Please design the nut for a gas inlet that grips an 8 mm steel tube with two bought ferrules; 300 a year.

The datum is the inlet's end face, and outward means along the tube. The inlet is of 316 and has an external M14 x 1.5 thread reaching 13 mm inward. The valve's block begins 18 mm inward. With the nut finger-tight, the back ferrule's rim is 5.5 mm outward. The ferrule is 11.4 mm across, and its back is a shallow cone of 140 degrees, rising outward, which the nut has to drive squarely. From finger-tight the nut is pulled up by a further 1.9 mm, which closes both ferrules on the tube. It must come off and go on again. A 17 mm spanner fits the space. The line carries argon or nitrogen at up to 1.5 bar, in indoor air.

The nut is turned from 17 mm hexagon bar in 316, the threaded end first, with a single-point thread that is full to its end. The inlet is 316 too, and dry threads of 316 gall on each other, so a dry nut can seize in the pull-up and not come off again. I therefore specify nickel anti-seize paste on its thread and cone, before the first pull-up and at each refitting, kept out of the gas line.

Finger-tight, it covers 8 mm of the inlet's thread. I cut 11.7 mm in the nut, so 3.7 mm are left for a pull-up of 1.9 mm and for later retightening. The nut's inner end is then still about 8 mm from the valve's block.

Behind the thread a 12.5 mm bore takes the ferrules and ends in a 140 degree cone. That is the shape of a stock drill's point, and it matches the back ferrule, so the push is even all round. The tube passes through an 8.1 mm hole.

The hexagon is 9 mm long. The rest of the 20 mm length is a round collar of 16.4 mm, with a narrow groove and a rounded end.

CAD program (build123d, mm):

```python
"""Inlet nut.

Z = 0 is the nut's threaded end, 8 mm inward of the inlet's end face when finger-tight; Z points outward.
INLET_END and INLET_NUT_AT are counted outward from the middle of the valve's block.
"""

import math
from build123d import *

EDGE = 0.3  # broken edges
PLAY = 0.1  # free sliding fit
POINT_SLOPE = math.tan(math.radians(20))  # of a 140 degree drill
M14_D = 14
M14_CORE = 12.5
INLET_END = 28
TUBE_BORE = 8.1
FERRULE_D = 11.4
FRONT_FERRULE_L = 3
BACK_FERRULE_L = 2.5
INLET_NUT_AT, INLET_NUT_AF, INLET_NUT_L, INLET_HEX_L, INLET_NUT_THREAD_L = 20, 17, 20, 9, 11.7
INLET_GROOVE_AT, INLET_GROOVE_D, INLET_GROOVE_W = 13, 15.4, 1.5
INLET_NUT_DEPTH = INLET_END + FRONT_FERRULE_L + BACK_FERRULE_L - INLET_NUT_AT - (M14_CORE - FERRULE_D) / 2 * POINT_SLOPE


def rod(d, start, end, mode=Mode.ADD):
    with Locations((0, 0, (start + end) / 2)):
        Cylinder(d / 2, abs(end - start), mode=mode)


def bore(d, start, end):
    rod(d, start, end, Mode.SUBTRACT)


def turned(*points, plane=Plane.XY, mode=Mode.ADD):
    """Revolves (diameter, height) points about the plane's normal."""
    outline = [(0, points[0][1]), *[(d / 2, z) for d, z in points], (0, points[-1][1])]
    with BuildSketch(Plane(plane.origin, plane.x_dir, -plane.y_dir)) as half:
        Polygon(*dict.fromkeys(outline), align=None)
    revolve(half.sketch, Axis(plane.origin, plane.z_dir), mode=mode)


def drilled(d, start, end, plane=Plane.XY):
    """A blind hole that ends in a 140 degree point."""
    point = math.copysign(d / 2 * POINT_SLOPE, end - start)
    turned((d, start), (d, end), (0, end + point), plane=plane, mode=Mode.SUBTRACT)


def hexagon(af, start, end):
    """A hexagon with its corners chamfered at 30 degrees."""
    face, corners = af - 2 * EDGE, af / math.cos(math.radians(30))
    rise = (corners - face) / 2 * math.tan(math.radians(30))
    with BuildPart() as prism:
        with BuildSketch(Plane.XY.offset(start)):
            RegularPolygon(corners / 2, 6)
        extrude(amount=end - start)
        turned((face, start), (corners + PLAY, start + rise), (corners + PLAY, end - rise), (face, end), mode=Mode.INTERSECT)
    add(prism.part)


def rims(piece, *places):
    """The round edges at these (diameter, height) places."""
    circles = piece.edges().filter_by(GeomType.CIRCLE)
    return [e for e in circles for d, z in places if abs(2 * e.radius - d) + (e.arc_center - (0, 0, z)).length < 0.001]


def ring(d, hole, length, edge=0.0):
    with BuildPart() as piece:
        with BuildSketch():
            Circle(d / 2)
            Circle(hole / 2, mode=Mode.SUBTRACT)
        extrude(amount=length)
        if edge:
            chamfer(rims(piece, (d, 0), (d, length)), edge)
    return piece.part


collar = INLET_NUT_AF - 2 * EDGE
with BuildPart() as nut:
    hexagon(INLET_NUT_AF, 0, INLET_HEX_L)
    rod(collar, INLET_HEX_L, INLET_NUT_L)
    with Locations((0, 0, INLET_GROOVE_AT)):
        add(ring(INLET_NUT_AF, INLET_GROOVE_D, INLET_GROOVE_W), mode=Mode.SUBTRACT)
    bore(TUBE_BORE, 0, INLET_NUT_L)
    drilled(M14_CORE, 0, INLET_NUT_DEPTH)  # its cone drives the back ferrule
    bore(M14_D, 0, INLET_NUT_THREAD_L)  # thread and cone get nickel anti-seize paste at each fitting
    chamfer(rims(nut, (M14_D, 0)), EDGE)
    fillet(rims(nut, (collar, INLET_NUT_L)), 1)

result = nut.part
```
